This beam holds the spray nozzles of a field robot across a 2 m strip, twelve a year, wet with spray and mud. On its front sit four valve banks, each 519 mm long and about 1.7 kg, centred 260 and 780 mm either side of the middle, with M5 screws 140 mm to each side of a bank's centre and 9 mm above the beam's underside; on its back sit four boxes 160 × 90 mm, centred at ±170 and ±780 mm, with M5 screws 88 mm to each side and 30 mm above the underside. Two arms welded to its top carry it at ±478 mm, a plate welded over each end closes it and holds a skid, and a snag may push one end back with 110 N.

Straightness matters most, because every nozzle hangs from this piece. Standard 100 × 40 × 3 mm tube in 6063 gives two flat mounting faces with no machining, and weighs about 4.5 kg.

The 100 mm height comes from the boxes: standing 90 mm high, they fit on the rear face with 5 mm to spare above and below. The 40 mm depth deals with snags. With 110 N at the tip, 566 mm beyond the arm, the beam bends back by about 1.2 mm, counting the flex of its span between the arms.

A length of 2100 mm covers the four banks, 2079 mm over all, with about 10 mm left at each end.

Three millimetres of wall would give M5 fewer than four turns of thread, so I drill 16 countersunk holes of 7 mm for flush rivet nuts, eight in front and eight behind. Flush heads let the banks and boxes lie flat. The tube is sawn and drilled in a jig.

The part in build123d (millimetres):

```python
"""Bar beam. It runs along +x from the centre of one end's section, with z up:
its middle is at x = 1050, its underside at z = -50, and its front faces +y.
The sizes of the valve banks, their boxes and the M5 rivet nuts set its holes;
those of the robot's other parts only fill the shared tables and don't shape this tube."""

import math
from collections import namedtuple
from build123d import *

Tube = namedtuple("Tube", "w h wall length start end r", defaults=(0, 0, 2))  # a sawn length; start and end are its bevels


def sin(angle):
    return math.sin(math.radians(angle))


def cos(angle):
    return math.cos(math.radians(angle))


def tan(angle):
    return math.tan(math.radians(angle))


def both(*values):
    return sorted(side * value for value in values for side in (-1, 1))


def grid(xs, ys):
    return [(x, y) for x in xs for y in ys]


def row(count, pitch):
    return [(k - (count - 1) / 2) * pitch for k in range(count)]


RIVET_NUT, NUT_SINK = {5: (7, 12, 5.5), 6: (9, 14, 6.5), 8: (11, 16.5, 8)}, 1.5  # hole, length and thread; depth of the flush head
ROOF_PITCH = 2.5
MODULE_L, MODULE_W, MODULE_T = 1660, 990, 35
MODULE_X, MODULE_Y = 5, 100  # inner corner of each module
EAVE_Y = MODULE_Y + MODULE_W + 2
GABLE_X = MODULE_X + MODULE_L + 2
SKIN = 2  # sheet of the nose, tail, fairings and strip
STRIP_SCREWS = grid(both(135, 1465), both(30))
EAVE_CLAMP_X, GABLE_CLAMP_Y = both(145, 1525), 590
EAVE_SCREW_X, GABLE_SCREW_Y = both(230, 950, 1610), (390, 1025)
RAFTER_X, RIDGE_CLAMP_Y = both(140, 1470), 92
SPINE = Tube(80, 80, 3, 2 * GABLE_X)
RAFTER_SIZE, EDGE_W, EDGE_H = 40, 25, 80
RAFTER_DROP, EDGE_DROP = MODULE_T + RAFTER_SIZE / 2, SKIN + EDGE_H / 2
RAFTER_START = SPINE.w / 2 / cos(ROOF_PITCH) + RAFTER_DROP * tan(ROOF_PITCH)
RAFTER = Tube(RAFTER_SIZE, RAFTER_SIZE, 3, EAVE_Y - RAFTER_START, -ROOF_PITCH)
EAVE_RAIL = Tube(EDGE_W, EDGE_H, 3, 2 * (GABLE_X + EDGE_W))
GABLE_START = EDGE_DROP * tan(ROOF_PITCH)
GABLE_RAIL = Tube(EDGE_W, EDGE_H, 3, EAVE_Y - GABLE_START, -ROOF_PITCH)
RAIL, RAIL_Y, LOWER_Z, UPPER_Z = 60, 370, 730, 1060
RAIL_FRONT, UPPER_FRONT, RAIL_REAR = -1460, -1500, 1760
DECK_Z = LOWER_Z + RAIL / 2
FLANK_Y, TRUSS_H = RAIL_Y + RAIL / 2, UPPER_Z - LOWER_Z - RAIL
LOWER_RAIL = Tube(RAIL, RAIL, 3, RAIL_REAR - RAIL_FRONT)
UPPER_RAIL = Tube(RAIL, RAIL, 3, RAIL_REAR - UPPER_FRONT)
POST = Tube(RAIL, RAIL, 3, TRUSS_H)
END_TUBE = Tube(RAIL, RAIL, 3, 2 * RAIL_Y - RAIL)
CROSS_TUBE = Tube(40, 40, 4, END_TUBE.length)
CROSS_TAPS = row(3, 222)
LUG_BOLT_X = (1430, 1490, 1550, 1610, 1670)
TOP_BOLT_X = (1430, 1510, 1565, 1620)
HOOD_X = -55
HOOD_L = 1660
HOOP = 20
CURTAIN_RAIL_X = [HOOD_X + x for x in both((HOOD_L - HOOP) / 2)]
NOZZLE_PITCH = 40
NOZZLES = 13
MANIFOLDS = 4
MANIFOLD_Y = row(MANIFOLDS, NOZZLES * NOZZLE_PITCH)
BAR_BEAM = Tube(40, 100, 3, 2100)
MANIFOLD_SCREWS = grid(both(3.5 * NOZZLE_PITCH), [9])
VALVE_BOX_Y = both(170, MANIFOLD_Y[-1])  # the inner pair swings up between the lower rails
VALVE_BOX_EARS = grid(both(88), [-20])
GUIDE_L = 130
GUIDE_T = 40
GUIDE_BOLTS = grid(both(50), both(20))
GUIDE_Y = FLANK_Y + GUIDE_T / 2
LIFT_GUIDE_Z = DECK_Z + GUIDE_L / 2 + 10
YOKE = Tube(40, 40, 4, 920)
BUMPER_BARS = [(-1630, 730), (-1550, 590)]  # the upper leads the chassis by 185, and the lower the lidar by 188
BUMPER_PIVOT, BUMPER_SWING = (-1420, UPPER_Z), 29  # it hangs on two arms, and its upper bar swings back 182
BUMPER_ARM_W = 44
BUMPER_TAIL_DROP = 5
BUMPER_KNEE = (BUMPER_BARS[0][0] + 25, BUMPER_BARS[0][1])
BUMPER_LEAN = math.degrees(math.atan2(BUMPER_PIVOT[0] - BUMPER_KNEE[0], BUMPER_PIVOT[1] - BUMPER_KNEE[1]))
COLLAR = 20


def polar(centre, out, angle, left=0):
    return centre[0] + out * cos(angle) - left * sin(angle), centre[1] + out * sin(angle) + left * cos(angle)


BUMPER_STOPS = [polar(BUMPER_PIVOT, 65, 0, -BUMPER_TAIL_DROP - COLLAR / 2),  # under the tail, and behind the swung arm
                polar(BUMPER_PIVOT, UPPER_Z - LOWER_Z, BUMPER_SWING - BUMPER_LEAN - 90, (BUMPER_ARM_W + COLLAR) / 2)]
CAMERA_X = -500
BATTERY_PITCH = 200
BATTERY_Y = row(3, BATTERY_PITCH)
PANEL_Z = DECK_Z + TRUSS_H / 2
PANEL_SCREWS = grid(both(RAIL_Y), both(100))
DOWNWARD = (Align.CENTER, Align.CENTER, Align.MAX)
CUT = Mode.SUBTRACT


def top(z):
    return Plane.XY.offset(z)


def facing(normal, offset=0):
    """An upright face (y is up) or an underside, seen from outside."""
    x_dir = {"+X": (0, 1, 0), "-X": (0, -1, 0), "+Y": (-1, 0, 0), "-Y": (1, 0, 0), "-Z": (1, 0, 0)}[normal]
    axis = Vector(*(float(normal[1] == name) for name in "XYZ"))
    return Plane(axis * offset, x_dir, axis * (1 if normal[0] == "+" else -1))


def spots_on(face, spots):
    return [face.location * Pos(*spot) for spot in spots]


def drill(face, spots, d, depth):
    with Locations(*spots_on(face, spots)):
        Cylinder(d / 2, depth, align=DOWNWARD, mode=CUT)


def nut_holes(face, spots, d, wall):
    """Countersunk holes for flush rivet nuts."""
    with Locations(*spots_on(face, spots)):
        CounterSinkHole(RIVET_NUT[d][0] / 2, RIVET_NUT[d][0] / 2 + NUT_SINK, wall, 90)


def saw(tube):
    """A length of square or rectangular stock along +x from the origin."""
    spare = tube.h * 2
    with BuildSketch(Plane.YZ.offset(-spare)) as section:
        RectangleRounded(tube.w, tube.h, tube.r) if tube.r else Rectangle(tube.w, tube.h)
        if tube.wall:
            w, h, r = tube.w - 2 * tube.wall, tube.h - 2 * tube.wall, tube.r - tube.wall
            RectangleRounded(w, h, r, mode=CUT) if r > 0 else Rectangle(w, h, mode=CUT)
    extrude(section.sketch, amount=tube.length + 2 * spare)
    split(bisect_by=Plane((0, 0, 0), z_dir=(cos(tube.start), 0, -sin(tube.start))), keep=Keep.TOP)
    split(bisect_by=Plane((tube.length, 0, 0), z_dir=(cos(tube.end), 0, -sin(tube.end))), keep=Keep.BOTTOM)


def on_top(tube, xs, start=0):
    return top(tube.h / 2), [(x - start, 0) for x in xs]


NUT_SEATS = {  # face, places and thread of the rivet nuts in each tube
    "Spine": [(top(SPINE.h / 2), [(SPINE.length / 2 + x, y) for x, y in STRIP_SCREWS], 5)],
    "Rafter": [(*on_top(RAFTER, [RIDGE_CLAMP_Y], RAFTER_START), 6)],
    "Eave rail": [(*on_top(EAVE_RAIL, xs, -EAVE_RAIL.length / 2), d) for xs, d in ((EAVE_SCREW_X, 5), (EAVE_CLAMP_X, 6))],
    "Gable rail": [(*on_top(GABLE_RAIL, ys, GABLE_START), d) for ys, d in ((GABLE_SCREW_Y, 5), ([GABLE_CLAMP_Y], 6))],
    "End post": [(*on_top(POST, [PANEL_Z + z for _, z in PANEL_SCREWS[:2]], DECK_Z), 5)],
    "Cross tube": [(*on_top(CROSS_TUBE, CROSS_TAPS, -CROSS_TUBE.length / 2), 8)],
    "Battery tube": [(*on_top(CROSS_TUBE, BATTERY_Y, -CROSS_TUBE.length / 2), 8)],
    "Yoke": [(*on_top(YOKE, CROSS_TAPS[::2], -YOKE.length / 2), 8)],
    "End tube": [(*on_top(END_TUBE, CROSS_TAPS[::2], -END_TUBE.length / 2), 8)],
    "Bar beam": [(facing("-Y", -BAR_BEAM.w / 2), [(BAR_BEAM.length / 2 + y + shift, z) for y in VALVE_BOX_Y for shift, z in VALVE_BOX_EARS], 5),
                 (facing("+Y", BAR_BEAM.w / 2), [(-BAR_BEAM.length / 2 - y - shift, z - BAR_BEAM.h / 2) for y in MANIFOLD_Y for shift, z in MANIFOLD_SCREWS], 5)],
}
SLEEVES = {  # outside, wall and length; welded in and dressed flush where a bolt would crush a hollow section
    "Rail sleeve": (13, 2, RAIL), "Bar sleeve": (20, 3, YOKE.h),
    "Rail plug": (25, 8, RAIL), "Hitch sleeve": (25, 6, RAIL)}  # these two go in solid and are drilled after welding, from the mating frame's jig
SLEEVE_SEATS = {  # face, places and kind of the sleeves in each tube
    "Lower rail": [(*on_top(LOWER_RAIL, (*CURTAIN_RAIL_X, CAMERA_X), RAIL_FRONT), "Rail plug"),
                   (facing("-Y", -RAIL / 2), [(BUMPER_STOPS[1][0] - RAIL_FRONT, BUMPER_STOPS[1][1] - LOWER_Z)], "Rail sleeve"),
                   (facing("-Y", -RAIL / 2), [(x - RAIL_FRONT, 0) for x in LUG_BOLT_X], "Hitch sleeve")],
    "Upper rail": [(*on_top(UPPER_RAIL, RAFTER_X, UPPER_FRONT), "Rail plug"),
                   (facing("-Y", -RAIL / 2), [(BUMPER_STOPS[0][0] - UPPER_FRONT, BUMPER_STOPS[0][1] - UPPER_Z)], "Rail sleeve"),
                   (facing("-Y", -RAIL / 2), [(x - UPPER_FRONT, 0) for x in (BUMPER_PIVOT[0], *TOP_BOLT_X)], "Hitch sleeve")],
    "Lift post": [(top(RAIL / 2), [(LIFT_GUIDE_Z - DECK_Z + z, x) for z, x in GUIDE_BOLTS], "Rail sleeve")],
    "Yoke": [(*on_top(YOKE, both(GUIDE_Y), -YOKE.length / 2), "Bar sleeve")],
}


def insert_holes(name, wall):
    for seat in NUT_SEATS.get(name, ()):
        nut_holes(*seat, wall)
    for face, spots, kind in SLEEVE_SEATS.get(name, ()):
        outside, _, length = SLEEVES[kind]
        drill(face, spots, outside, length)


name = "Bar beam"
tube = BAR_BEAM

with BuildPart() as length:
    saw(tube)
    insert_holes(name, tube.wall)

result = length.part
```
